A stack of twelve disc springs between two washers, all of 51 mm bore, stands on a steel shelf with a tapped M16 hole on its axis. This part guides the discs and keeps the stack captive at a height of 104.2 mm, where it pushes with 26 kN. Above the stack is a frame rib with a 76 mm hole on the same axis. In use the shelf tilts by 1°, which presses the stack 5.8 mm shorter and moves its top 4.3 mm sideways, so the discs slide on the guide again and again. It works indoors. We build 160 stacks a year.

The discs slide on this part under load, so it is turned from C45, then hardened and ground to 50.2 mm where they run. That leaves 0.8 mm of play in their bores.

A collar of 62 x 8 mm at the top holds the upper washer. Inside its chamfer it bears on about 880 mm², so 26 kN gives 30 MPa. It dips into the rib's hole with 7 mm all round, and about 2.5 mm remains after the sideways travel.

One M16 cap screw goes down a 17.5 mm bore into the shelf. It draws the stack down until the sleeve stands on the shelf, so the 104.2 mm under the collar sets the height and nobody has to measure it. The screw's head sits in a counterbore 17 mm deep, 1 mm below the top. The lower end is chamfered by 2 mm to lead it through the discs.

CAD program (OpenSCAD, mm):

```openscad
// Guide sleeve. Its screw draws the pack down to its fitted height on the bench; the collar keeps it there.

$fn = 96;

DISCS = 12;
DISC_FITTED = 7.35;
DISC_WASHER = 8;
PACK_H = DISCS * DISC_FITTED + 2 * DISC_WASHER;
GUIDE_D = 50.2;
GUIDE_COLLAR_D = 62;
GUIDE_COLLAR_T = 8;
HEAD_BORE = 26;  // counterbore for an M16 cap screw
HEAD_SUNK = 17;

GUIDE_TOP = PACK_H + GUIDE_COLLAR_T;
GUIDE_BORE = 17.5;  // M16 clearance
LEAD_CHAMFER = 2;
COLLAR_CHAMFER = 0.5;
TOP_CHAMFER = 1;

// Half section (r, z)
GUIDE_SLEEVE = [
    [GUIDE_BORE / 2, 0],
    [GUIDE_D / 2 - LEAD_CHAMFER, 0],
    [GUIDE_D / 2, LEAD_CHAMFER],
    [GUIDE_D / 2, PACK_H],
    [GUIDE_COLLAR_D / 2 - COLLAR_CHAMFER, PACK_H],
    [GUIDE_COLLAR_D / 2, PACK_H + COLLAR_CHAMFER],
    [GUIDE_COLLAR_D / 2, GUIDE_TOP - TOP_CHAMFER],
    [GUIDE_COLLAR_D / 2 - TOP_CHAMFER, GUIDE_TOP],
    [HEAD_BORE / 2, GUIDE_TOP],
    [HEAD_BORE / 2, GUIDE_TOP - HEAD_SUNK],
    [GUIDE_BORE / 2, GUIDE_TOP - HEAD_SUNK],
];

module guide_sleeve() {
    rotate_extrude()
        polygon(GUIDE_SLEEVE);
}

guide_sleeve();
```
